We need a seal between the upper cabin's sill and its two closed doors. It also has to stop the doors softly.

Take the middle of the sill's front rim, at cabin-floor level, as datum. The rim is upright and rises 6 mm above the floor. It curves back 3 mm at 80 mm to either side and 31 mm at 160, and runs on to about 199. The closed doors' inner faces follow the same curve 5 mm in front of it.

The doors hinge on upright axes 201 mm to either side and 113 mm behind the datum. Each is driven with 1 N m, and sealing may use no more than half of that. Food, crumbs and wiping are normal. 4,000 a year.

Two doors share one seal, and the motors are weak, so it must be soft. It must also wipe clean, so it is a tube of silicone of about 50 Shore A, 7 mm outside with a 0.5 mm wall. Open-cell foam would soak up spills and hold crumbs, and at a quarter squeeze it would press with 0.018 N/mm against the tube's 0.011.

The tube is cut to about 460 mm, bent to the rim and glued along it with silicone adhesive, its top level with the rim's. Its ends stay open, because trapped air would make it stiffer. In the 5 mm gap the doors squeeze it by 2 mm. Round the corners the gap opens to almost 6 mm, which still leaves a squeeze of over 1 mm.

Squeezed by 2 mm, the tube presses with about 2 mm × 2.7 N/mm² × (0.5³ / 12) mm³ / (0.149 × 3.25³ mm³) = 0.011 N/mm. Half of the rim presses on each door with about 227 mm × 0.011 N/mm = 2.5 N. The tube presses square to the curve, which brings the mean lever to 0.114 m. That is about 0.3 N m, which leaves the motor over half its torque.

The tube follows the whole rim, to 199 mm at either side. If it ended at 160 mm, the last 62 mm of the rim at either side, measured along its curve, would stay unsealed.

CAD program (CadQuery, mm):

```python
"""Upper seal. The origin is at cabin-floor level, 232.5 mm behind the brief's datum; the doors lie toward -Y."""

import math
import cadquery as cq

X = cq.Vector(1, 0, 0)
Z = cq.Vector(0, 0, 1)
HULL = [(-267, 20, 267, 20, 223, 3.3, 3.3), (-270, 95, 270, 95, 225, 3.3, 3.3), (-273, 170, 273, 170, 227, 3.3, 3.3),
        (-273, 250, 271, 250, 228, 3.3, 3.2),
        (-266, 340, 270, 340, 229.5, 3.25, 3.2), (-256, 450, 266, 450, 229.5, 3.2, 3.2), (-246, 560, 261, 560, 229.5, 3.2, 3.3),
        (-235, 670, 254, 670, 229.5, 3.2, 3.4),
        (-226, 760, 247, 760, 229.4, 3.2, 3.5), (-219, 820, 241, 820, 229.3, 3.2, 3.6), (-214, 856, 237, 858, 228.5, 3.2, 3.6),
        (-207, 885, 226, 898, 221, 3.25, 3.7),
        (-201, 905, 200, 950, 209, 3.5, 3.9), (-195, 920, 168, 1010, 201, 3.6, 4.1), (-190, 932, 141, 1058, 197, 3.6, 4.2),
        (-182, 947, 114, 1078, 192, 3.6, 4.2),
        (-168, 965, 82, 1082.5, 185, 3.6, 4.1)]
GLASS_TILT = 26
GLASS_W = 346
GLASS_L = 230
GLASS_N = (3.6, 4.1)
GLASS = cq.Plane((0, -50, 1027), (1, 0, 0),
                 (0, -math.sin(math.radians(GLASS_TILT)), math.cos(math.radians(GLASS_TILT))))  # the screen's outer face
GLASS_RIM = 3
CABIN_FLOOR = (266, 615)


def blend(rows, t):
    """The smooth curve that a table of rows steers, at t from 0 to the last row's number."""
    k = min(int(t), len(rows) - 2)
    u = t - k
    rows = [[2 * a - b for a, b in zip(rows[0], rows[1])], *rows, [2 * a - b for a, b in zip(rows[-1], rows[-2])]]
    weights = ((1 - u) ** 3, 3 * u**3 - 6 * u * u + 4, -3 * u**3 + 3 * u * u + 3 * u + 1, u**3)
    return [sum(w * v for w, v in zip(weights, column)) / 6 for column in zip(*rows[k:k + 4])]


def root(rising, low, high):
    for _ in range(26):
        mid = (low + high) / 2
        low, high = (low, mid) if rising(mid) > 0 else (mid, high)
    return mid


def polar(r, degrees):
    return cq.Vector(r * math.cos(math.radians(degrees)), r * math.sin(math.radians(degrees)), 0)


def oval(front, rear, count=48):
    """Points round a unit square with crowned sides and corners of the given fullness, from the middle of its front."""
    ways = [polar(1, 360 * k / count - 90) for k in range(count)]
    return [w * (abs(w.x) ** n + abs(w.y) ** n) ** (-1 / n) for w in ways for n in [rear if w.y > 0 else front]]


def hull_rows():
    front, rear = (GLASS.toWorldCoords((0, s * (GLASS_L / 2 + GLASS_RIM), 0)) for s in (-1, 1))
    return [*HULL, (front.y, front.z, rear.y, rear.z, GLASS_W / 2 + GLASS_RIM, *GLASS_N)]


def hull_row(t):
    return blend(hull_rows(), t)


def hull_ring(t, count=48, inset=0.0):
    y0, z0, y1, z1, half, *n = hull_row(t)
    middle, along = cq.Vector(0, y0 + y1, z0 + z1) * 0.5, cq.Vector(0, y1 - y0, z1 - z0) * 0.5
    return [middle + X * ((half - inset) * p.x) + along * ((1 - inset / along.Length) * p.y) for p in oval(*n, count)]


def station(y, z):
    """Which section of the body passes through this point of the side view."""
    def above(t):
        y0, z0, y1, z1 = hull_row(t)[:4]
        return z0 + (z1 - z0) * (y - y0) / (y1 - y0) - z
    return root(above, 0, len(HULL))


SILL_LIP = 6
SILL_INSET = 8
TUBE_D = 7  # outside, before the doors squeeze it
TUBE_WALL = 0.5
RIM_STEPS = (102, 15)  # points round the body's outline, and from the rim's middle to either end


def along_rim(z, inset, out, at=0.0):
    """A line along the whole rim, moved out square to its curve."""
    count, end = RIM_STEPS
    ring = [cq.Vector(p.x, p.y, at) for p in hull_ring(station(0, z), count, inset)]
    return cq.Edge.makeSpline(
        [ring[k] + (ring[k + 1] - ring[k - 1]).cross(Z).normalized() * out for k in range(-end, end + 1)]
    )


level = 1

line = along_rim(CABIN_FLOOR[level], SILL_INSET - 0.1, TUBE_D / 2, SILL_LIP - TUBE_D / 2)
seal = (
    cq.Workplane(cq.Plane(line.startPoint(), normal=line.tangentAt(0)))
    .circle(TUBE_D / 2)
    .circle(TUBE_D / 2 - TUBE_WALL)  # open at both ends, to let the air out
    .sweep(cq.Workplane(obj=line))
)

result = seal
```
